- Covers the belts at the end of a bridge on a tilting table.
- Datum: the inner face of a 15.9 mm end plate; depth d outward, x across, z up.
- Plate corners (x, z): (138, 200), (-257, 200), (-257, -345), (40, -345), (138, -275), rounded to 38 mm, the first to 24.
- M5 threads in its side edges: x = 138 and -257, z = 20 and -200, at d = 7.9.
- Inside: a 108 mm pulley at (0, -236) and another at (0, 112), to d = 83, their 33 mm hubs to 93; a 182 mm pulley at (0, -236), to d = 48; a screw head at (19, -57), to d = 100.
- At full tilt the floor lies at d = 202 for z = 0 and d = 142 for z = -345. Keep 40 mm clear of it.
- Oil and glass dust. 60 a year.

At 60 a year an injection mould would not pay, so the cover is vacuum-formed from 4.76 mm ABS, which draws down to about 3 mm. Forming asks for draft and round edges: the sides lean in by 3 degrees and the front edge has an 18 mm radius.

The floor sets the shape. It comes nearer toward the bottom, so the front is crowned to a radius of 1,050 mm. It is 138 mm deep at z = 20 and falls away to about 91 mm at z = -290. At full tilt it stays about 50 mm above the floor, and the lower pulley's rim still has about 5 mm inside.

At its open edge the cover is 0.9 mm larger than the plate all round. The draft closes that gap to almost nothing at the plate's outer face, so the cover centres itself. Four M5 screws hold it through its sides, where they stay within reach.

The part in build123d (millimetres):

```python
"""Drive cover. Drawn from the brief's datum, but y here is the brief's z, and z here is its depth d."""

import math
from build123d import *

PLATE_16 = 15.88
TRACK_Z = 200
DRIVE_OUTLINE = [(138, TRACK_Z), (-257, TRACK_Z), (-257, -345), (40, -345), (138, -275)]
DRIVE_CROWN, DRIVE_CROWN_AT, DRIVE_CROWN_RADIUS = 138, 20, 1050
DRIVE_COVER_SCREWS = [(x, z) for x in (138, -257) for z in (20, -200)]
COVER_WALL, COVER_GAP, COVER_DRAFT, COVER_TRIM, COVER_EDGE = 3, 0.9, 3, 8, 0.5
CLEAR = {3: 3.4, 4: 4.5, 5: 5.5, 6: 6.6, 8: 9, 10: 11}
UP = (0, 0, 1)
RIGHT = (1, 0, 0)
LEFT = (-1, 0, 0)
ON_FLOOR, HANGING = (Align.CENTER, Align.CENTER, Align.MIN), (Align.CENTER, Align.CENTER, Align.MAX)


def outline(*corners):
    """A flat shape through its corners; a third number rounds that corner."""
    area = sum(a[0] * b[1] - b[0] * a[1] for a, b in zip(corners, corners[1:] + corners[:1]))
    with BuildSketch() as shape:
        Polygon(*(c[:2] for c in (corners if area > 0 else corners[::-1])), align=None)
        for radius in {c[2] for c in corners if len(c) > 2}:
            fillet([v for v in shape.vertices() if any(c[2:] == (radius,) and math.dist(c[:2], (v.X, v.Y)) < 1e-4 for c in corners)], radius)
    return shape.sketch


def widened(sketch, by):
    with BuildSketch() as shape:
        add(sketch)
        offset(amount=by)
    return shape.sketch


def holes(d, mouths, depth, out=UP, sunk=0):
    """Drills the piece that is being built; out points out of the holes, sunk is a countersink's diameter."""
    with Locations(*(Plane(mouth, z_dir=out).location for mouth in mouths)):
        Cylinder(d / 2, depth, align=HANGING, mode=Mode.SUBTRACT)
        if sunk:
            Cone(d / 2, sunk / 2, (sunk - d) / 2, align=HANGING, mode=Mode.SUBTRACT)


def rod(d, start, length, way=UP, mode=Mode.ADD):
    with Locations(Plane(start, z_dir=way).location):
        Cylinder(d / 2, length, align=ON_FLOOR, mode=mode)


def drive_outline():
    return outline(*((x, y, 38) for x, y in DRIVE_OUTLINE[1:]), (*DRIVE_OUTLINE[0], 24))


def cover_body(inner, depth, edge, wall, crown=None):
    """A drawn shape over an outline, wall further out than the cover's inside: drafted, its top edges rounded, and running on under z = 0, where it is trimmed."""
    rim = widened(inner, COVER_GAP + wall + round(COVER_TRIM * math.tan(math.radians(COVER_DRAFT)), 2))
    with BuildPart() as body:
        extrude(Pos(0, 0, -COVER_TRIM) * rim, depth - COVER_WALL + wall + COVER_TRIM + 5 * bool(crown), taper=COVER_DRAFT)
        if crown:
            at, radius = crown
            rod(2 * (radius - COVER_WALL + wall), (-500, at, depth - radius), 1000, RIGHT, Mode.INTERSECT)
        fillet(max((f for f in body.faces() if f.normal_at().Z > 0.7), key=lambda f: f.area).edges(), edge - COVER_WALL + wall)
    return body.part


def drive_cover_body(wall):
    return cover_body(drive_outline(), DRIVE_CROWN, 18, wall, (DRIVE_CROWN_AT, DRIVE_CROWN_RADIUS))


COVER_OUT = COVER_GAP + COVER_WALL

with BuildPart() as piece:
    add(drive_cover_body(COVER_WALL))
    add(drive_cover_body(0), mode=Mode.SUBTRACT)
    split(bisect_by=Plane.XY.offset(COVER_EDGE))
    for x, y in DRIVE_COVER_SCREWS:
        holes(CLEAR[5], [(x + math.copysign(COVER_OUT, x), y, PLATE_16 / 2)], 2 * COVER_WALL, RIGHT if x > 0 else LEFT)

result = piece.part
```
